Two gripper jaws slide along this rail, which also closes the top of the body. Datum: middle of its foot, x along the travel.
- Body below: 35 wide, 110 long with its end plates. M3 threads at x = 0, ±43.5, y = ±14; 3 mm dowels at x = ±22, y = 14.
- Sliders 17 wide, tops 15 above the foot, on crossed rollers 2 in diameter whose centres lie at y = ±8.75, 8.2 up. Their outer ends reach x = ±55 when open.
- Under each slider a neck, 10 x 5, goes down to the drive. The right one is centred at y = -4 and covers x = 3.5 to 33.5 over the stroke; the left one lies half a turn round. Jaws must stop 0.5 beyond each end.
- Thin shutters slide under the sliders, which come down to 5.2 above the foot.
- Each jaw brings 5.3 N m at peak grip.
- 1,200 a year.

Rollers need hard, straight tracks, so the rail is bearing steel 100Cr6. It is milled soft, its races are induction hardened and ground, and the whole is blackened. The races are 90° vees with flat flanks; a 0.5 mm relief in each root gives the wheel somewhere to run out. Cones at the ends let the roller cages enter.

The channel is 18 wide, 0.5 clear of the slider on each side. Its 4.5 mm floor leaves 0.7 mm under the sliders for the shutters. Two slots, 31 x 5.6, let the necks through, and their ends are the jaws' stops.

The screws are M3, sunk 4.5 deep in 5.8 mm bores. That leaves 0.7 mm to the race's relief. An M4 head, 7 mm across, would touch the rail's outer side. One dowel hole is round and the other a short slot, so the pair can't bind.

The part in CadQuery (millimetres):

```python
"""Rail."""

import math
import cadquery as cq

CLEAR = {2: 2.2, 2.5: 2.7, 3: 3.4}
BREAK, EDGE = 0.3, 0.2  # lead-ins; bevels of the outer edges and seams
FIT = 0.02  # dowel holes are reamed so much under for a press, and over for a slip fit
DOWEL_SLOT = 0.6  # the second slip hole of a pair is a slot, so much longer
LENGTH, WIDTH, HEIGHT = 110, 35, 70
MOUNT_DOWEL = 3
DOWEL_DEPTH = 4.5
RAIL_H, CHANNEL_W, RAIL_FLOOR = 12, 18, 4.5
RAIL_SCREWS = [(x, y) for x in (-43.5, 0, 43.5) for y in (-14, 14)]
RAIL_BORE, RAIL_BORE_DEPTH = 5.8, 4.5
RAIL_DOWELS = [(-22, 14), (22, 14)]
SLIDER_W = 17
ROLLER = 2
WAY_Y, WAY_Z = (CHANNEL_W + SLIDER_W) / 4, 78.2
VEE = ROLLER / math.sqrt(2)  # from a roller's centre to the root of a 90 degree race
ROOT_W, ROOT_R, CHANNEL_R = 0.5, VEE + 0.2, 0.5  # grinding relief in a race's root, and the channel's corners
RACE_SINK = 3  # lead-in at each end of a race
JAW_X, STROKE, OVERRUN = 38, 20, 0.5  # slider centres when open; working travel; on to the hard stops
NECK_X = (-14.5, -4.5)
NECK_Y = -4
SLOT_X, RAIL_SLOT_W = (JAW_X + NECK_X[0] - STROKE - OVERRUN, JAW_X + NECK_X[1] + OVERRUN), 5.6  # the hard stops


def races(z):
    """The two ways across the guide: a square on its corner about each row of rollers, with reliefs."""
    ways = cq.Workplane("YZ").pushPoints([(-WAY_Y, z), (WAY_Y, z)])
    vees = ways.polygon(4, 2 * VEE).extrude(LENGTH, both=True)
    reliefs = ways.rect(2 * ROOT_R, ROOT_W).extrude(LENGTH, both=True)
    return vees.union(reliefs)


def race_lead_in(x, y, z):
    """A cone into the end face at x."""
    inward = cq.Vector(-1 if x > 0 else 1, 0, 0)
    return cq.Solid.makeCone(RACE_SINK / 2, 0, RACE_SINK / 2, cq.Vector(x, y, z), inward)


def rail_slot():
    """The right one; the left one lies half a turn round."""
    return (
        cq.Workplane("XY")
        .center(sum(SLOT_X) / 2, NECK_Y)
        .slot2D(SLOT_X[1] - SLOT_X[0], RAIL_SLOT_W)
        .extrude(RAIL_FLOOR)
    )


channel = (
    cq.Workplane("XY")
    .box(2 * LENGTH, CHANNEL_W, 2 * RAIL_H - RAIL_FLOOR, centered=(True, True, False))
    .edges("|X")
    .fillet(CHANNEL_R)
    .translate((0, 0, RAIL_FLOOR))
)

rail = (
    cq.Workplane("XY")
    .box(LENGTH, WIDTH, RAIL_H, centered=(True, True, False))
    .cut(channel)
    .edges("<Z or >Z")
    .chamfer(EDGE)
    .cut(races(WAY_Z - HEIGHT))
)

for x in (-LENGTH / 2, LENGTH / 2):
    for y in (-WAY_Y, WAY_Y):
        rail = rail.cut(cq.Workplane(obj=race_lead_in(x, y, WAY_Z - HEIGHT)))

for turn in (0, 180):
    rail = rail.cut(rail_slot().rotate((0, 0, 0), (0, 0, 1), turn))

rail = (
    rail.faces(">Z")
    .workplane(origin=(0, 0, 0))
    .pushPoints(RAIL_SCREWS)
    .cboreHole(CLEAR[3], RAIL_BORE, RAIL_BORE_DEPTH)
)

rail = (
    rail.faces("<Z")
    .workplane(origin=(*RAIL_DOWELS[0], 0))
    .cskHole(MOUNT_DOWEL + FIT, MOUNT_DOWEL + FIT + 2 * BREAK, 90, DOWEL_DEPTH)
)

dowel_slot = (
    cq.Workplane("XY")
    .center(*RAIL_DOWELS[1])
    .slot2D(DOWEL_SLOT + MOUNT_DOWEL + FIT, MOUNT_DOWEL + FIT)
    .extrude(DOWEL_DEPTH)
)

result = rail.cut(dowel_slot)
```
